Design the top plate of a crane's column, which carries the slewing ring and its motor. The datum is the slewing axis. Below stands a welded column 340 mm square. The ring's fixed part has a 250 mm bore, is 325 mm across and takes sixteen M12 screws on 280 mm; its toothed part, 430 mm over the teeth, turns above the plate. The motor hangs underneath, 252.5 mm behind the axis, with a 100 mm pilot and eight M10 threads on 125 mm. Its pinion, 95 mm over the teeth, must reach the ring. Line, hoses and cables pass within 110 mm of the axis. The ring passes down 20 kN m of overturning moment, and the teeth push with 17 kN at peak. Five a year, outdoors at sea.

Two gears mesh well only if their centres are true, and welding moves a plate. So the blank is laser-cut from 20 mm S355 and welded to the column; then the ring's spigot and the motor's pilot are milled in one set-up. That fixes 252.5 mm whatever the welds did.

The ring's seat is a groove 3 mm deep. It leaves a spigot of 249.9 mm in the ring's 250 mm bore, which takes the tooth force.

The worst ring screw sees 4 x 20 / (16 x 0.28) = 18 kN. Under the groove, 17 mm of steel remain for its M12 thread.

The 100 mm pilot hole also lets the 95 mm pinion through, so motor and pinion go in together from below. Two of the motor's eight screws would lie under the ring, so only six are used. The opening in the middle is 230 mm. Behind, the plate narrows to a nose round the motor.

CAD program (CadQuery, mm):

```python
"""Pedestal head."""

import cadquery as cq

PEDESTAL = 340
PEDESTAL_WAY = 230
HEAD_T = 20
RING_D, RING_PITCH, RING_BOLTS = (250, 400), 325, (280, 370)  # geared slewing ring: bore and top land, track, bolts
SEAT_DEPTH = 3
SLEW_M = 5
SLEW_TEETH = (17, 84)
SLEW_PINION_X = -SLEW_M * sum(SLEW_TEETH) / 2

CLEAR = {3: 3.4, 4: 4.5, 5: 5.5, 6: 6.6, 8: 9, 10: 11, 12: 13.5, 16: 17.5}

SLEW_PILOT = 100
HEAD_SEAT = (RING_D[0] - 0.1, RING_PITCH + 3)
SEAT_EDGE = 0.5


def ring_seat(seat):
    """The groove that is milled under z = 0 once the piece is welded in, with its lead-ins."""
    a, b = (d / 2 for d in seat)
    return (
        cq.Workplane("XZ")
        .polyline([(a - SEAT_EDGE, 0), (a, -SEAT_EDGE), (a, -SEAT_DEPTH), (b, -SEAT_DEPTH), (b, -SEAT_EDGE), (b + SEAT_EDGE, 0)])
        .close()
        .revolve(360, (0, 0, 0), (0, 1, 0))
    )


def pedestal_head_blank(pilot):
    half, nose = PEDESTAL / 2 + 22, SLEW_PINION_X - 85
    rim = [(half, -half), (half, half), (-half, half), (nose, 70), (nose, -70), (-half, -half)]
    return (
        cq.Workplane("XY")
        .polyline(rim).close()
        .extrude(HEAD_T)
        .edges("|Z").edges(">X or >Y or <Y").fillet(25)
        .edges("|Z").edges("<X").fillet(50)
        .faces(">Z").workplane(origin=(0, 0, HEAD_T))
        .circle(PEDESTAL_WAY / 2)
        .cutThruAll()
        .faces(">Z").workplane(origin=(0, 0, HEAD_T))
        .polarArray(RING_BOLTS[0] / 2, 180 / 16, 360, 16)
        .circle(12 / 2)
        .cutThruAll()
        .faces(">Z").workplane(origin=(SLEW_PINION_X, 0, HEAD_T))
        .circle(pilot / 2)
        .cutThruAll()
        .faces(">Z").workplane(origin=(SLEW_PINION_X, 0, HEAD_T))
        .polarArray(125 / 2, 67.5, 225, 6)  # the other two lie under the ring
        .circle(CLEAR[10] / 2)
        .cutThruAll()
    )


def make_pedestal_head():  # the ring's spigot and the motor's pilot are cut in one set-up, and set the gears' centres
    return pedestal_head_blank(SLEW_PILOT).cut(ring_seat(HEAD_SEAT).translate((0, 0, HEAD_T)))


result = make_pedestal_head()
```
